- Top of an exoskeleton's left thigh: joins the hip's lowest pivot to a length-adjusting bar nearer the leg. Three a year.
- Datum: on the top face, midway between the lever feet, 35 mm under the pivot's axis; x outwards, y backwards, z up.
- Above: two lever feet at x ±33, with holes for M5 at y ±26 and a 6 mm dowel hole at y 0; a stop on M5 screws at x ±7.5, y 10.
- Bar: 52 by 19 mm, its outer face at x −50. It slides down by 52 mm from a top end at z −22.5. Four M6 screws pass through it at y ±14, z −85.5 and −113.5, and an 8 by 50 mm key at z −99.5 guides it.
- Below: an electronics cup, 46 mm square with a 40 mm bore, centred at x 6, on four M3 screws in a 35 mm square.
- At the rear, y 42: a cuff hoop on M5 screws at x −40, z −6.5 and −18.5, and a hose holder on M4 screws at x −24 and 20, z −7.5. At the inner edge, x −45: a guard on one M4 screw at y −32, z −4.5.
- One-legged stance bends it sideways with about 270 N·m.

The load comes down at the pivot and has to leave 50 mm further in. A flat top plate takes the levers, and a web sweeps down from its inner edge to the bar.

The sideways moment sets the web. With the bar drawn right out, the web stands alone down to z −74.5. There it is about 17 mm thick and 52 wide: 270,000 / (52 × 17² / 6) = 108 MPa. The weakest place is a little lower, at the upper two M6 threads. There the web is 16.2 mm thick and still bears nearly the whole moment, and the threads and the key seat take 20 mm of its width: 270,000 / (32 × 16.2² / 6) = 193 MPa, without the notch effect of the threads. That is about half the yield strength of 7075-T6 in so thick a billet, so the web bears the load once. But every step repeats it, and at their edges the threads about double the stress, to some 390 MPa. That is a swing of ±195 MPa, and even smooth 7075-T6 lasts only at about ±160, so the web as drawn will crack there in time. It must keep the 23 mm that it has under the plate right down to its lower end: 270,000 / (32 × 23² / 6) = 96 MPa, or a swing of about ±96 at the threads' edges. That still leaves 10 mm between web and cup. These threads stay the place to check for cracks at each service. As drawn, the web tapers to 14 mm at the lower end and widens to 84 at the top, where it flows into the plate.

The plate is 15 mm thick, which holds 12 mm of M5 thread, and its outer end is rounded. A 7 mm deep recess underneath continues the cup's bore, and the M3 heads sink into the top face. The web's inner face has a 4 mm deep key seat and the four M6 threads.

It is milled from billet: the web from below, its sweep and flanks from the sides. Then it is tumbled, anodised and painted.

The part in CadQuery (millimetres):

```python
"""Left thigh link."""

from math import acos, sin, tan
import cadquery as cq

ANKLE_Z = 120
KNEE_X = 215
HIP_X = 246
SHANK = 400
THIGH = 390
STAGE_PITCH, HIP_STAGES = 65, 4
KNEE_Z = ANKLE_Z + SHANK
HIP_Z = KNEE_Z + THIGH
HIP_AXES = [HIP_Z + STAGE_PITCH * ((HIP_STAGES - 1) / 2 - k) for k in range(HIP_STAGES)]
CLEAR = {3: 3.4, 4: 4.5, 5: 5.5, 6: 6.6, 8: 9}
TAPPED = {3: 8, 4: 12, 5: 12, 6: 15, 8: 16}  # depth of blind holes
LEVER_PIN = 6
PIN_SEAT = 9
PIN_FIT = 0.02
NARROW = 25
BLOCK_HEIGHT = 42
COVER = 14
LEVER = 10
LEVER_GAP = 1.5
LEVER_DROP = 35
LEVER_SCREW_Y = 26
LEVER_X = NARROW / 2 + COVER + LEVER_GAP + LEVER / 2
STAGE_PLATE = STAGE_PITCH - LEVER_DROP - BLOCK_HEIGHT / 2
STOP_SCREWS = [(-7.5, -10), (7.5, -10)]
SECTOR = 6
SECTOR_SCREW_Y = 32
KNEE_SEAT = -19
THIGH_TOP, WEB_X = HIP_AXES[-1] - LEVER_DROP, KNEE_X + KNEE_SEAT
LINK_PLATE = 15
SLIDER_WIDTH = 52
WEB_WIDTH = 84
THIGH_PLATE = [(-45, WEB_WIDTH / 2), (54, WEB_WIDTH / 2, 31)]
THIGH_WEB = [(-45, -5), (-45, -22), (WEB_X - HIP_X, -22), (WEB_X - HIP_X, -130), (-36, -130, 8), (-33, -70, 120), (-27, -LINK_PLATE, 8.2), (0, -LINK_PLATE), (0, -5)]
THIGH_FLANK = [(SLIDER_WIDTH / 2, -130, 14), (SLIDER_WIDTH / 2, -66, 60), (WEB_WIDTH / 2, -30, 20), (WEB_WIDTH / 2, 0)]
CUP_X = 6
CUP_BORE = 40
CUP_DEPTH = 89
THIGH_DEPTH = 97
CUP_SEAT = 5
CUP_SCREWS = [(x, y) for x in (-17.5, 17.5) for y in (-17.5, 17.5)]
CLAMP_Y = 14
THIGH_CLAMPS = (664, 692)
KEY = (8, 7, 50)
KEY_Z = sum(THIGH_CLAMPS) / 2
KEY_SEAT = 4
COMB_SCREW_X = 22
THIGH_COMB = -2
CUFF_X, CUFF_Z = HIP_X - 40, 765
HOOP_SCREW_Z = 6


def both_sides(half):
    """A whole outline from the half that lies at positive u."""
    return [*half, *[(-u, *rest) for u, *rest in reversed(half)]]


def both_ends(half):
    """A whole outline from the half that lies at positive v."""
    return [*half, *[(u, -v, *rest) for u, v, *rest in reversed(half)]]


def outline(plane, corners):
    """A closed wire through the corners, rounded where a corner has a radius."""
    points = [cq.Vector(*c[:2]) for c in corners]
    turns = []
    for k, (corner, point) in enumerate(zip(corners, points)):
        back = (points[k - 1] - point).normalized()
        on = (points[(k + 1) % len(points)] - point).normalized()
        radius, half = corner[2] if len(corner) > 2 else 0, acos(back.dot(on)) / 2
        crown = point + (back + on).normalized() * (radius / sin(half) - radius) if radius else None
        turns.append((point + back * (radius / tan(half)), crown, point + on * (radius / tan(half))))
    last = turns[-1][2]
    wire = cq.Workplane(plane).moveTo(last.x, last.y)
    for start, crown, end in turns:
        if (start - last).Length > 1e-6:
            wire = wire.lineTo(start.x, start.y)
        if crown is not None:
            wire = wire.threePointArc((crown.x, crown.y), (end.x, end.y))
        last = end
    return wire.close()


def make_left_thigh_link():
    """A round-nosed top plate, and the web that sweeps down from it to the slider."""
    face, cup = WEB_X - HIP_X, [(CUP_X + x, y) for x, y in CUP_SCREWS]
    top = cq.Workplane("XY")
    underside = cq.Workplane("XY", origin=(0, 0, -LINK_PLATE))
    web_back = cq.Workplane("YZ", origin=(face, 0, 0))
    plate_back = cq.Workplane("YZ", origin=(THIGH_PLATE[0][0], 0, 0))
    side = cq.Workplane("XZ", origin=(0, WEB_WIDTH / 2, 0))

    link = (
        outline("XZ", THIGH_WEB).extrude(WEB_WIDTH / 2, both=True)
        .intersect(outline("YZ", both_sides(THIGH_FLANK)).extrude(200, both=True))
        .union(outline("XY", both_ends(THIGH_PLATE)).extrude(-LINK_PLATE))
    )

    # cup bore and its screws
    link = (
        link.copyWorkplane(underside)
        .pushPoints([(CUP_X, 0)]).circle(CUP_BORE / 2).cutBlind(LINK_PLATE + CUP_DEPTH - THIGH_DEPTH)
        .copyWorkplane(top)
        .pushPoints(cup).cboreHole(CLEAR[3], 6.2, CUP_SEAT, LINK_PLATE)
    )

    # stop screws, lever screws and reamed holes that dowels are pressed into
    link = (
        link.copyWorkplane(top)
        .pushPoints([(x, -y) for x, y in STOP_SCREWS]).hole(5, LINK_PLATE)
        .copyWorkplane(top)
        .rarray(2 * LEVER_X, 2 * LEVER_SCREW_Y, 2, 2).hole(5, TAPPED[5])
        .copyWorkplane(top)
        .pushPoints([(-LEVER_X, 0), (LEVER_X, 0)]).hole(LEVER_PIN - PIN_FIT, PIN_SEAT)
    )

    # key seat and clamp screws of the slider, sector screw
    link = (
        link.copyWorkplane(web_back)
        .pushPoints([(0, KEY_Z - THIGH_TOP)]).slot2D(KEY[2], KEY[0], 90).cutBlind(KEY_SEAT)
        .copyWorkplane(web_back)
        .pushPoints([(y, z - THIGH_TOP) for y in (-CLAMP_Y, CLAMP_Y) for z in THIGH_CLAMPS])
        .circle(6 / 2).cutBlind(20)
        .copyWorkplane(plate_back)
        .pushPoints([(-SECTOR_SCREW_Y, -STAGE_PLATE / 2)]).circle(4 / 2).cutBlind(SECTOR + TAPPED[4])
    )

    # hoop and comb screws
    return (
        link.copyWorkplane(side)
        .pushPoints([(CUFF_X - HIP_X, CUFF_Z - THIGH_TOP + s * HOOP_SCREW_Z) for s in (-1, 1)])
        .circle(5 / 2).cutBlind(TAPPED[5])
        .copyWorkplane(side)
        .pushPoints([(THIGH_COMB + s * COMB_SCREW_X, -LINK_PLATE / 2) for s in (-1, 1)])
        .circle(4 / 2).cutBlind(TAPPED[4])
    )


result = make_left_thigh_link()
```
